The cutter motor of a robotic mower sits in a round cup that moves up and down for cutting height. This piece guides the cup.

- Datum: the cutter's axis, at the rim of the chassis' well; z up.
- Cup: 48 mm across, 88 mm long; its lower end travels from z = –64.6 to –24.6. A lug 8.6 mm wide points to the tail, its underside between z = 14.4 and 54.4.
- Well rim: 82.6 mm inside, 90.2 mm outside. A rubber boot's bead, 2 mm thick, lies on it and needs squeezing to 1.6 mm.
- Four posts at z = 1.6, on 54 mm radius at 45°, for 3.5 mm screws.
- A height cam turns round this piece from z = 5.4 up, 56.4 mm inside near its foot and narrowing to 55.4 mm at z = 56; a 1 mm chamfer opens the foot to 58.4 mm.
- Free height: z = –16 to 70. Inside the well, stay within 57 mm diameter.
- Motor torque 0.22 N·m; blade tips run at 89.5 mm radius.
- 30,000 a year.

A moulded bore 74 mm long needs draft, yet the cup must not wobble. So the cup touches only short parallel lands, 3 mm high and 48.2 mm across, three at each of two levels 31 mm apart. The upper three lie between the lower three. Two core pins with interlocking fingers can then form them all, and the bore widens away from each land. The fingers' sides lean 4° where they shut.

The 0.2 mm of play lets the cup tilt by about 0.2 / 34, or 0.5 mm at the blade tips. At the lowest setting the cup still covers the upper lands, by 1 mm.

PP-GF30 is stiff, takes up no water and so keeps the play. The tube is 55 mm outside, inside the cam.

A slot, 8.9 mm wide at its foot, takes the lug and the motor's torque, some 8 N. The 3.8 mm flange stands on the posts, which sets the boot's gap at 1.6 mm. A skirt centres it on the well with 0.2 mm of room.

CAD program (FreeCAD, mm):

```python
"""Cutter guide. The cup's guide. Its skirt centres it on the well, and its flange clamps the boot's flange on the well's rim.
Here z counts from the ground, so the well's rim, the brief's datum, lies at z = 110.6; y points to the tail."""

import math
import FreeCAD as App
import Part
from FreeCAD import Vector

DISC_Y = -105
CUT_LOW = 20
DRAFT = math.tan(math.radians(1))
SLIGHT = math.tan(math.radians(0.6))
SHUT_OFF = math.tan(math.radians(4))        # the lean of faces where the halves of a mould shut on each other
WALL_FILLET = 1.6
THIN_FILLET = 1.2
CLEAR_35 = 3.9
WALL = 3.8
WELL_R, WELL_TOP, BOOT_SEAT = 42, 116, 1.6                  # the cutter's well, and the gap that squeezes the boot's flange
GUIDE_PLAY, GUIDE_OUT, GUIDE_Z = 0.2, 55, (98, 172)         # the guide that closes it: play on the cup, outside, ends
GUIDE_LANDS, LAND_H, GUIDE_SCREW_R = (99, 130), 3, 54       # the cup slides on three lands at each of two heights
CUP_D = 48
CUP_OVER_CUT = 26
LUG_W = 8.6
LUG_Z = 79
ORIGIN, X_AXIS, Z_AXIS = Vector(0, 0, 0), Vector(1, 0, 0), Vector(0, 0, 1)


def polar(r, degrees, x=0, y=0):
    return x + r * math.cos(math.radians(degrees)), y + r * math.sin(math.radians(degrees))


def outline(corners, grow=0):
    """A closed wire through corners (x, y, radius), moved outward by grow."""
    points = [Vector(c[0], c[1], 0) for c in corners]
    hand = math.copysign(1, sum(a.cross(b).z for a, b in zip(points, points[1:] + points[:1])))
    turns = []
    for k, p in enumerate(points):
        come, go = (p - points[k - 1]).normalize(), (points[(k + 1) % len(points)] - p).normalize()
        out = Vector(come.y + go.y, -come.x - go.x, 0) * (hand / (1 + come.dot(go)))
        convex = math.copysign(1, come.cross(go).z * hand)
        p, r = p + out * grow, corners[k][2] and max(corners[k][2] + convex * grow, 0.3)
        half = math.acos(come.dot(go)) / 2
        turns.append((p - come * (r * math.tan(half)), p + (go - come).normalize() * (r * (1 / math.cos(half) - 1)), p + go * (r * math.tan(half)), r))
    edges = []
    for k, (start, middle, end, r) in enumerate(turns):
        edges.append(Part.LineSegment(turns[k - 1][2], start).toShape())
        if r:
            edges.append(Part.Arc(start, middle, end).toShape())
    return Part.Wire(edges)


def drafted(corners, z0, z1, grow=0, draft=DRAFT):
    """The outline at z0, narrowing toward z1 (widening, with a negative draft)."""
    start = outline(corners, grow).translated(Vector(0, 0, z0))
    end = outline(corners, grow - abs(z1 - z0) * draft).translated(Vector(0, 0, z1))
    return Part.makeLoft([start, end], True, True)


def bore(d, mouth, end):
    """A cored hole, d across at its mouth."""
    h = abs(end - mouth)
    return Part.makeCone(d / 2, d / 2 - SLIGHT * h, h, Vector(0, 0, mouth), Vector(0, 0, math.copysign(1, end - mouth)))


def rib(a, b, t, tip, root):
    """A drafted rib from a to b, t thick at its tip."""
    side = Vector(b[1] - a[1], a[0] - b[0], 0).normalize() * (t / 2)
    return drafted([(p[0] + s * side.x, p[1] + s * side.y, 0) for p, s in ((a, 1), (b, 1), (b, -1), (a, -1))], tip, root, draft=-SLIGHT)


def lathe(profile, seam=0):
    """A solid of revolution about z through corners (r, z) or (r, z, radius), with its seam at this angle."""
    wire = outline([(*c, 0)[:3] for c in profile]).rotated(ORIGIN, X_AXIS, 90)
    return Part.Face(wire).revolve(ORIGIN, Z_AXIS, 360).rotated(ORIGIN, Z_AXIS, seam)


def around(shape, count, start=0):
    return [shape.rotated(ORIGIN, Z_AXIS, start + 360 * k / count) for k in range(count)]


GUIDE_SEAT = WELL_TOP - WALL
WELL_RIM = GUIDE_SEAT - BOOT_SEAT
GUIDE_SCREWS = [polar(GUIDE_SCREW_R, 45 + 90 * k, 0, DISC_Y) for k in range(4)]


def guide_bore(land, seam):
    """A bore that widens both ways from a short parallel land."""
    r, (low, high), top = (CUP_D + GUIDE_PLAY) / 2, GUIDE_Z, land + LAND_H
    return lathe([(0, low), (r + (land - low) * DRAFT, low), (r, land), (r, top), (r + (high - top) * DRAFT, high), (0, high)], seam)


def guide_sectors():
    """The three sectors that carry the upper lands; the lower lands lie between them. They lean for the mould's shut-off."""
    return around(drafted([(3, 0, 0), (*polar(40, -30, 3), 0), (*polar(40, 30, 3), 0)], GUIDE_Z[0] - 1, GUIDE_Z[1] + 1, 4.3, SHUT_OFF), 3, 30)


r, (low, high), (lower, upper) = WELL_R + WALL - 0.5, GUIDE_Z, GUIDE_LANDS
screws = [(x, y - DISC_Y) for x, y in GUIDE_SCREWS]
guide = lathe([(0, GUIDE_SEAT), (r, GUIDE_SEAT, THIN_FILLET), (r + 0.1, WELL_RIM - 3), (r + 0.7, WELL_RIM - 4), (r + 2.3, WELL_RIM - 4), (r + 2.4, GUIDE_SEAT), (r + 2.3, WELL_TOP),
               (0, WELL_TOP)], 45)
ears = around(drafted([(r + 1, -7, 0), (GUIDE_SCREW_R + 5, -4.5, 4), (GUIDE_SCREW_R + 5, 4.5, 4), (r + 1, 7, 0)], GUIDE_SEAT, WELL_TOP), len(screws), 45)
guide = guide.fuse(ears).removeSplitter()
guide = guide.fuse([bore(GUIDE_OUT, WELL_TOP - 1, end) for end in GUIDE_Z]).removeSplitter()

# the tube's roots on both sides of the flange
roots = [e for e in guide.Edges
         if any(all(abs(v.Z - z) < 0.001 and math.hypot(v.X, v.Y) < WELL_R for v in e.Vertexes) for z in (WELL_TOP, GUIDE_SEAT))]
guide = guide.makeFillet(WALL_FILLET, roots)

sectors = guide_sectors()
guide = guide.cut([guide_bore(lower, 30).cut(sectors), *(guide_bore(upper, 90).common(sector) for sector in sectors)])

# lead-in, the slot for the cup's lug, and the screws' holes
guide = guide.cut(lathe([(0, high - 2.5), ((CUP_D + 0.5) / 2, high - 2.5), ((CUP_D + 3.5) / 2, high), (0, high)], 90))
guide = guide.cut([rib((0, 20), (0, 30), LUG_W + 0.3, CUT_LOW + CUP_OVER_CUT + LUG_Z - 2, high + 1),
                   *(Part.makeCylinder(CLEAR_35 / 2, high - low, Vector(x, y, low)) for x, y in screws)])

result = guide
Part.show(result)
```
